Rear half of a CEE 7/3 socket in a rack power strip. It traps the contacts and carries the bars. Depths are from the socket's face, the rest from its centre; the pin line is at 45 degrees.

- Front half: ends 19.5 deep; behind each pin hole a tube 8.2 across goes on to 26.3 deep, and from its end two prongs 2.6 wide pass between the contact's legs to 37.1 deep, where they hold its base; bosses 6 across, 16.5 left and right, end 28.5 deep; 2.9 screws.
- Two contacts, 9.5 out on the pin line: base 6 × 13, rear face 37.7 deep, must flex; tails 8.2 × 0.6, 15.2 out.
- Earth clip across the pin line: rear face 20.3 deep, held at its middle, ends free by 0.8; tail 4 × 0.8, 3.5 off both axes.
- Three bars 6 wide, at mid-height and 10.8 above and below, front faces 40 deep.
- Two 2.8 leads pass behind.
- Body: 41.1 high; rails 19.7 to 25.3 deep, reaching in to 15 above and below the centre, their backs taking 54 N forward; rear wall 44.2 deep.
- At most 42.8 long, the sockets' pitch; V-0, 125 °C.
- 180,000 a year.

The part holds hot live metal in thin walls, so I mould it in PBT-GF30 V0. A 1.4 mm plate, 42.6 × 39.9, lies from 38 to 39.4 deep. Skirts 1.6 thick run forward from it to the rails' backs and take a plug's pull. Two towers receive the front's bosses and screws.

Each contact has a pocket of 10.4 × 13.6 with 1.3 mm walls, which also part it from the earth tail. A seat only 0.3 high and 2.6 wide supports the middle of its base, so the rest can flex. A rib presses the earth clip's middle to the front's floor. Posts stop 0.8 short of its ends and catch them if a tip is pushed in.

On the rear, 3 mm fences separate the three bars. Sills hold the bars 0.6 off the plate, away from the heat of soldering. The outer fences leave channels 2.7 wide, which grip the 2.8 leads.

The model, in CadQuery:

```python
"""Socket back. z runs forward from the plate's inner face."""

import math
import cadquery as cq

HEIGHT = 43.5
SIDE_WALL = 1.2
PORT_Y = 22.5
RAIL = 5.6
MODULE_H, SEAM = HEIGHT - 2 * SIDE_WALL - 0.4, 0.3
DRAFT, PLAY, ROOT_R, CORNER_R = 0.5, 0.2, 0.5, 0.6
LEG_T = 1.6
SCREW_HOLE = 3.2
RAIL_FRONT, RAIL_BACK = PORT_Y - RAIL / 2 - PLAY, PORT_Y + RAIL / 2 + PLAY
TURN = 45
PIN_PITCH = 19
SOCKET_BOSS_X = 16.5
SOCKET_BOSS_END = 28.5
PRONG_W = 2.6
BACK_IN, BACK_T, BACK_W, SEAT = 38, 1.4, 42.6, 0.3  # the contacts' bases clear pins 19 long
BACK_H = MODULE_H - 0.8  # leaves room for its gate's vestige
POCKET, POCKET_R, POCKET_AT, POCKET_WALL, POCKET_STEP = (10.4, 13.6), (0.8, 2), 10.6, 1.3, 12.7
RIB, TAIL_SLOT, TAIL_PLAY = 1.4, 2, 0.3
POST, POST_AT, POST_GAP = 5, 15.3, 0.8
TOWER_D, TOWER_BORE, TOWER_FLOOR = 8.4, 6.2, 1.5
FENCE_Y, FENCE_T, FENCE_H, STAND_OFF = (5.4, 14.9, 18.7), 1.1, 3, 0.6  # the outer two grip a lead of 2.8
CLIP_T = 0.8
CLIP_TAIL = 3.5
CLIP_AT = RAIL_FRONT + CLIP_T
CONTACT_T = 0.6
CONTACT_W = 6
CONTACT_TAIL = 5.7
NECK_W = 8.2
TAIL_W = 4


def slope(height, angle=DRAFT):
    return height * math.tan(math.radians(angle))


def faces_at(body, z):
    return body.faces("|Z").filter(lambda face: abs(face.Center().z - z) < 0.01)


def turned(body, angle=-TURN):
    return body.rotate((0, 0, 0), (0, 0, 1), angle)


def pocket(taper, wall=0):
    """One contact's pocket, or the outside of a wall round it."""
    outline = (
        cq.Sketch()
        .rect(POCKET[0] + 2 * wall, POCKET[1] + 2 * wall)
        .vertices("<X")
        .fillet(POCKET_R[0] + wall)
        .reset()
        .vertices(">X")
        .fillet(POCKET_R[1] + wall)
        .reset()
    )
    return cq.Workplane("XY", origin=(POCKET_AT, 0, 0)).placeSketch(outline).extrude(tall, taper=taper)


tall, tower = BACK_IN - RAIL_FRONT, BACK_IN - SOCKET_BOSS_END
bore = BACK_T + tower - TOWER_FLOOR

back = cq.Workplane("XY", origin=(0, 0, -BACK_T)).box(BACK_W, BACK_H, BACK_T, centered=(True, True, False))

# skirts that bear behind the rails
skirts = (
    cq.Workplane("XY")
    .rarray(1, BACK_H - LEG_T, 1, 2)
    .rect(BACK_W, LEG_T)
    .extrude(BACK_IN - RAIL_BACK, taper=DRAFT)
)
back = back.union(skirts)

# rib that holds the earth clip's middle to the floor and lets its base flex
holder = (
    cq.Workplane("XY")
    .rect(2 * POCKET_AT - POCKET[0] - POCKET_WALL, RIB)
    .extrude(BACK_IN - CLIP_AT, taper=DRAFT)
)

# cross-shaped posts that catch the base's ends when a tip is pushed
post_h = BACK_IN - CLIP_AT - POST_GAP
post = (
    cq.Workplane("XY")
    .rect(POST, RIB)
    .extrude(post_h, taper=DRAFT)
    .union(cq.Workplane("XY").rect(RIB, POST).extrude(post_h, taper=DRAFT))
    .edges(cq.selectors.BoxSelector((-1, -1, 1), (1, 1, post_h - 1)))
    .fillet(CORNER_R)
)

# both contacts' pockets, joined by the rib
walls = pocket(DRAFT, POCKET_WALL)
holder = (
    holder.union(walls)
    .union(turned(walls, 180))
    .edges(cq.selectors.BoxSelector((-POCKET_AT, -RIB, 1), (POCKET_AT, RIB, tall - 1)))
    .fillet(CORNER_R)
)
hollow = pocket(-DRAFT)
holder = holder.cut(hollow).cut(turned(hollow, 180))

# the pockets' outer ends pass behind the rails
steps = (
    cq.Workplane("XY", origin=(0, 0, BACK_IN - RAIL_BACK))
    .rarray(2 * POCKET_STEP + POCKET[0], 1, 2, 1)
    .rect(POCKET[0], 2 * POCKET_AT)
    .extrude(RAIL_BACK - RAIL_FRONT, taper=-DRAFT)
)
holder = holder.cut(steps)

back = back.union(turned(holder))
for y in (-POST_AT, POST_AT):
    back = back.union(turned(post.translate((0, y, 0))))

# screw towers
for x in (-SOCKET_BOSS_X, SOCKET_BOSS_X):
    outside = cq.Solid.makeCone(TOWER_D / 2, TOWER_D / 2 - slope(tower), tower, cq.Vector(x, 0, 0))
    inside = cq.Solid.makeCone(TOWER_BORE / 2 + slope(bore), TOWER_BORE / 2, bore, cq.Vector(x, 0, -BACK_T))
    screw = cq.Workplane("XY", origin=(x, 0, 0)).circle(SCREW_HOLE / 2).extrude(tower + 1)
    back = back.union(cq.Workplane(obj=outside)).cut(cq.Workplane(obj=inside)).cut(screw)

back = (
    faces_at(back, 0)
    .edges()
    .filter(lambda edge: abs(edge.Center().x) < BACK_W / 2 - SEAM)
    .fillet(ROOT_R)
)

# seat under the middle of each contact, whose base flexes with its legs
seat = cq.Workplane("XY").rect(PIN_PITCH + CONTACT_W, PRONG_W).extrude(SEAT)
back = back.union(turned(seat))

# fences between the bars, and channels for the supply leads
fences = (
    cq.Workplane("XY", origin=(0, 0, -BACK_T))
    .pushPoints([(0, s * y) for y in FENCE_Y for s in (-1, 1)])
    .rect(BACK_W, FENCE_T)
    .extrude(-FENCE_H)
)
back = back.union(fences)
back = faces_at(back, -BACK_T).edges("|X").sort(lambda edge: edge.Center().y)[1:-1].fillet(ROOT_R)

# slots for the three tails
slots = (
    cq.Workplane("XY", origin=(0, 0, -BACK_T))
    .rarray(PIN_PITCH + 2 * CONTACT_TAIL + CONTACT_T + 2 * TAIL_PLAY - TAIL_SLOT, 1, 2, 1)
    .rect(TAIL_SLOT, NECK_W + 2 * PLAY)
    .moveTo(CLIP_TAIL, CLIP_TAIL)
    .rect(CLIP_T + 2 * PLAY, TAIL_W + 2 * PLAY)
    .extrude(BACK_T + ROOT_R, both=True)
)
back = back.cut(turned(slots))

# sills hold the bars off the plate, well away from the solder joints
sills = (
    cq.Workplane("XY", origin=(0, 0, -BACK_T))
    .rarray(BACK_W - FENCE_T, 1, 2, 1)
    .rect(FENCE_T, 2 * FENCE_Y[1])
    .extrude(-STAND_OFF)
)
back = back.union(sills)

result = back
```
